Cylinder gas at 240 bar, 360 in proof, enters our regulator through this piece. It joins a welded body spigot, 12.7 mm outside and 9.4 mm bore, to a 1/2 inch face-seal gasket. Measured from the weld face, the sealing bead's crest is at 35.5 mm, on a 14.5 mm circle with a 10.2 mm bore.

A loose nut, threaded 7/8-14 UNF, must stay captive on the piece and pull it against the gasket. The nut's back bore is 15.5 mm, its thread clears 20.2 mm, and its pulling face bears 4.8 mm behind the bead. To open the joint, fitters push the nut back about 28 mm, over the weld, and then draw it forward again. It must not catch. The gas side is to be Ra 0.25 µm with no thread in it. We make 3,000 regulators a year, with one of these in each.

The nut sets the outside. A 20 mm collar passes its thread but not its 15.5 mm back bore. The bearing ring between them is about 125 mm², so the 5.9 kN of gas thrust at 360 bar adds 47 MPa. Behind the collar a 15.2 mm barrel guides the nut.

At the weld the outside drops to the spigot's 12.7 mm. A square step there would catch the nut on its way forward, so a 3 mm long ramp joins the two diameters.

The inside narrows too. At 360 bar a 9.4 mm bore gives an equivalent stress of 138 MPa in the weld section, under the 170 MPa yield of annealed 316L. The full 10.2 mm would give 176. The wide bore therefore stops where the barrel is already 15.2 mm across.

I turn it from 316L, then polish and electropolish it. The nut has to go on before welding.

The model, in build123d:

```python
"""Gland."""

from math import radians, tan
from build123d import *

EDGE, DRILL_POINT = 0.4, 118  # broken edges, and the floors of drilled holes
WELD_Y = 31
FACE_TO_FACE = 133
END_L = FACE_TO_FACE / 2 - WELD_Y
TUBE_D, BORE_D, GLAND_D, STUB_L = 12.7, 10.2, 15.2, 7.5
RAMP_L = 3  # leads the nut from the weld stub up on to the gland
WELD_BORE, BORE_L = 9.4, 20  # the bore is narrower at the welds than at the sealing faces
BEAD_D, BEAD_W, BEAD_H = 14.5, 2.6, 0.5
HEAD_D, HEAD_L, COLLAR_D, COLLAR_L = 18.8, 2.4, 20, 4.8
UP = (Align.CENTER, Align.CENTER, Align.MIN)


def rod(d, z0, z1, mode=Mode.ADD):
    """A round step on the axis."""
    with Locations((0, 0, z0)):
        Cylinder(d / 2, z1 - z0, align=UP, mode=mode)


def bore(d, z0, z1):
    rod(d, z0, z1, Mode.SUBTRACT)


def drilled(plane, d, depth):
    """A hole into the plane that ends in the drill's point."""
    with Locations(plane):
        Cylinder(d / 2, depth, align=(Align.CENTER, Align.CENTER, Align.MAX), mode=Mode.SUBTRACT)
    with Locations(plane.offset(-depth)):
        Cone(0, d / 2, d / 2 / tan(radians(DRILL_POINT / 2)), align=(Align.CENTER, Align.CENTER, Align.MAX), mode=Mode.SUBTRACT)


def taper(d0, d1, z0, z1, mode=Mode.SUBTRACT):
    with Locations((0, 0, z0)):
        Cone(d0 / 2, d1 / 2, z1 - z0, align=UP, mode=mode)


def rims(builder, *places):
    """The round edges at each (diameter, z)."""
    rounds = builder.edges().filter_by(GeomType.CIRCLE)
    return [e for e in rounds for d, z in places if abs(2 * e.radius - d) < 1e-3 and abs(e.arc_center.Z - z) < 1e-3]


def bead():
    """The round sealing bead of a face seal."""
    r, z = BEAD_D / 2, END_L - BEAD_H
    with BuildPart() as part:
        with BuildSketch(Plane.XZ):
            with BuildLine():
                arc = ThreePointArc((r - BEAD_W / 2, z), (r, END_L), (r + BEAD_W / 2, z))
                Line(arc @ 1, arc @ 0)
            make_face()
        revolve(axis=Axis.Z)
    return part.part


with BuildPart() as gland:
    rod(TUBE_D, 0, STUB_L)
    taper(TUBE_D, GLAND_D, STUB_L, STUB_L + RAMP_L, Mode.ADD)
    rod(GLAND_D, STUB_L + RAMP_L, END_L - COLLAR_L)
    rod(COLLAR_D, END_L - COLLAR_L, END_L - HEAD_L)
    rod(HEAD_D, END_L - HEAD_L, END_L - BEAD_H)
    chamfer(rims(gland, (HEAD_D, END_L - BEAD_H), (COLLAR_D, END_L - HEAD_L)), EDGE / 2)
    add(bead())
    bore(WELD_BORE, 0, END_L)
    drilled(Plane.XY.offset(END_L), BORE_D, BORE_L)

result = gland.part
```
